- Anchors the fixed ends of two heated actuator wires that fold a small robot's wings.
- Datum: the strip's centre, in its top face; x along the body, y to the left.
- It hangs under two posts, 3.6 mm across, at x = ±10, on 1.4 mm tapping screws.
- The left wire's legs are 0.45 mm thick and pass upright at y = 2.9, at x = -7.2, -5.7, -3.0, -1.5, 0, 1.5, 4.2 and 5.7. The right wire's legs are the same pattern turned half round.
- Below the strip, loops join the legs at -5.7 and -3.0, at -1.5 and 0, and at 1.5 and 4.2.
- The wires come ready-formed, cannot be threaded, and arrive from the sides.
- Each wire presses its legs toward the centre line with up to 8 N in all.
- A thin sensor lead passes down at the centre.
- Legs may reach 80 °C and carry current.
- 10 a year.

Ready-formed wires that arrive from the sides rule out closed holes, so the legs slide into open notches. Three on each long edge, 2.7, 5.7 and 2.7 mm wide, take all eight. Their floors lie 2.675 mm from the centre line, just where legs centred at 2.9 mm touch them. The legs push inward, so they seat themselves, and the two sides' forces cancel through the strip. Two teeth, 1.5 mm wide, stand between the notches, and the wider loops hook under them.

Phenolic laminate insulates and stays stiff at 80 °C. At 1.5 mm thick, a leg with its 1 N share bears on 0.45 × 1.5 mm, about 1.5 MPa.

The outline is 24 by 7.6 mm, which covers both posts. Two 1.6 mm holes clear the screws, and a 0.8 mm hole in the middle passes the sensor lead. Everything goes straight through the sheet, so it is drilled and routed from one side.

CAD program (CadQuery, mm):

```python
"""Centre strip. The nitinol's legs slide sideways into the open notches and bear on their floors; its loops hook under the teeth between."""

import cadquery as cq

HINGE_Y = 4.7
WIRE_D = 0.45
COIL_R = 1.8
COIL_TURNS = 1.5
COIL_PITCH = 0.5
COIL_L = COIL_TURNS * COIL_PITCH
RUN_GAP = 1.5
SCREW_GAP = 2.7
WIRE_X = sorted(side * x for side in (-1, 1) for x in (RUN_GAP / 2, 1.5 * RUN_GAP, 1.5 * RUN_GAP + SCREW_GAP, 2.5 * RUN_GAP + SCREW_GAP))
LEG_X = [x - COIL_L for x in WIRE_X]
INNER_Y = HINGE_Y - COIL_R
STRIP_L = 24
STRIP_W = 7.6
STRIP_T = 1.5
NOTCH_R = 0.6
POST_X = 10
BEAD_HOLE = 0.8
M14_CLEAR = 1.6


def strip_holes():
    """Diameter and places of the centre strip's holes."""
    return {BEAD_HOLE: [(0, 0)], M14_CLEAR: [(-POST_X, 0), (POST_X, 0)]}


strip = cq.Workplane("XY").rect(STRIP_L, STRIP_W).extrude(-STRIP_T).edges("|Z").fillet(2.5)

for side in (-1, 1):
    for first, last in (LEG_X[:2], LEG_X[2:6:3], LEG_X[6:]):
        notch = (
            cq.Workplane("XY")
            .center(side * (first + last) / 2, side * (INNER_Y - WIRE_D / 2 + STRIP_W / 2))
            .rect(last - first + 2 * NOTCH_R, STRIP_W)
            .extrude(-STRIP_T)
            .edges("|Z")
            .fillet(NOTCH_R)
        )
        strip = strip.cut(notch)

for d, places in strip_holes().items():
    strip = strip.pushPoints(places).hole(d)

result = strip
```
